- Locks a chair's removable back; goes in and out with a mallet, from the side.
- Datum: middle of the back's fork, on the floor of a groove in the back's rear face. x runs outward, y rearward.
- Groove: 18 mm high, 3 mm deep, along x.
- Batten: a beech wall behind the groove, at y = 14 where x = 0, opening outward by 5°. The batten spans about x = -37 to x = 9.
- The seat lies just above, and its side edge is at x = 94. The head should stay under it.
- Between the two sides of the chair there is room to tap the thin end, up to x = -109.
- Load: 1.8 kN along y when the sitter leans back. None along x.
- Must hold without glue, and take up slack as the wood dries.
- 400 a year, two per chair.

Friction alone must hold this piece, so the first check is the angle. With 5 degrees between its two faces, it locks once the friction coefficient passes tan 2.5° = 0.04. Dry wood gives several times that, and the load acts across the wedge, not along it.

I saw it from beech strip, with the grain lengthwise for the mallet, and rout the taper in tilted jaws. It is 17.6 mm high, which leaves 0.4 mm in the groove. Over the 45 mm or so of batten, 1.8 kN presses with only about 2.3 MPa.

The wedge is 120 mm long, from x = -55 to x = 65. The thin end stands about 18 mm out of the batten, where it can be tapped free. The head keeps about 56 mm outside, so it can be driven further as the wood dries, and still sits under the seat. The tip is blunt, a little over 9 mm thick, so that it survives the blows. The wedge is made 0.04 mm too thick, to start tight.

The part in CadQuery (millimetres):

```python
"""Back wedge."""

from math import radians, tan
import cadquery as cq

PLAY = 0.1  # on each face of a close wood fit
BACK_WEDGE_W, BACK_WEDGE_TAPER, BACK_WEDGE_ENDS = 14, 5, (-55, 65)  # width at the fork; tip and head from there
BACK_WEDGE_TIGHT = 0.04  # a mallet drives it some tenths tighter, and further as the wood dries
DADO_W = 18
BACK_WEDGE_H = DADO_W - 4 * PLAY


def wedge_width(x):
    """Of a back wedge, so far outward from the middle of its fork."""
    return BACK_WEDGE_W + x * tan(radians(BACK_WEDGE_TAPER))


tip, head = BACK_WEDGE_ENDS
result = (
    cq.Workplane("XY")
    .polyline([(tip, 0), (head, 0), *[(x, wedge_width(x) + BACK_WEDGE_TIGHT) for x in (head, tip)]])
    .close()
    .extrude(BACK_WEDGE_H / 2, both=True)
)
```
